When a drone's arm swings open, two flanges close face to face. Two cross pins hold them together, but leave 0.2 mm of play sideways. This piece takes up that play.

- Fixed flange: 10 mm thick, with an 8 mm hole square to its face, midway between the cross pins.
- Moving flange: 10 mm thick, with a 10 mm hole on the same axis when shut.
- The moving flange arrives on an arc about a pivot 85 mm from this axis, so the piece enters slightly aslant.
- Sideways play when shut: clearly under 0.2 mm.
- Side force: 200 N, from somebody leaning on the arm.
- It must stay in the fixed flange when the arm is open, and stand rain.
- 320 a year.

Strength doesn't size this pin: 200 N on an 8 mm section is 4 MPa. Fit and entry do. I turn it from 303 stainless, which cuts cleanly and hardly rusts in a joint that opens to the weather.

The shank is 8.04 mm, pressed 9 mm deep into the 8 mm hole, with a 0.5 mm lead-in. The nose is wider, so its shoulder seats on the flange's face and sets how far it stands out.

At its root the nose is 9.9 mm across for 1.5 mm. In the 10 mm hole that leaves 0.1 mm of play, half of what the cross pins allow, so this pin takes the side force. From there it tapers to 7 mm at the tip, which lets the hole swing over it on its arc and draws the arm into line. The nose is 7.5 mm long and stays inside the 10 mm flange.

The part in FreeCAD (millimetres):

```python
"""Sway pin."""

import FreeCAD as App
import Part
from FreeCAD import Vector

LEAD_IN = 0.5
PIN_D = 10
SWAY_D = 8
SWAY_L = 9
SWAY_NOSE = 7.5
SWAY_PLAY = 0.1
PRESS = 0.04


def spin(*corners):
    """Revolves a section of (radius, z) about Z."""
    points = [Vector(r, 0, z) for r, z in corners]
    section = Part.Face(Part.makePolygon(points + points[:1]))
    return section.revolve(Vector(0, 0, 0), Vector(0, 0, 1), 360)


SWAY_PIN = [(0, SWAY_NOSE), (3.5, SWAY_NOSE), ((PIN_D - SWAY_PLAY) / 2, 1.5), ((PIN_D - SWAY_PLAY) / 2, 0), ((SWAY_D + PRESS) / 2, 0),
            ((SWAY_D + PRESS) / 2, LEAD_IN - SWAY_L), (SWAY_D / 2 - LEAD_IN, -SWAY_L), (0, -SWAY_L)]

pin = spin(*SWAY_PIN)

result = pin
Part.show(result)
```
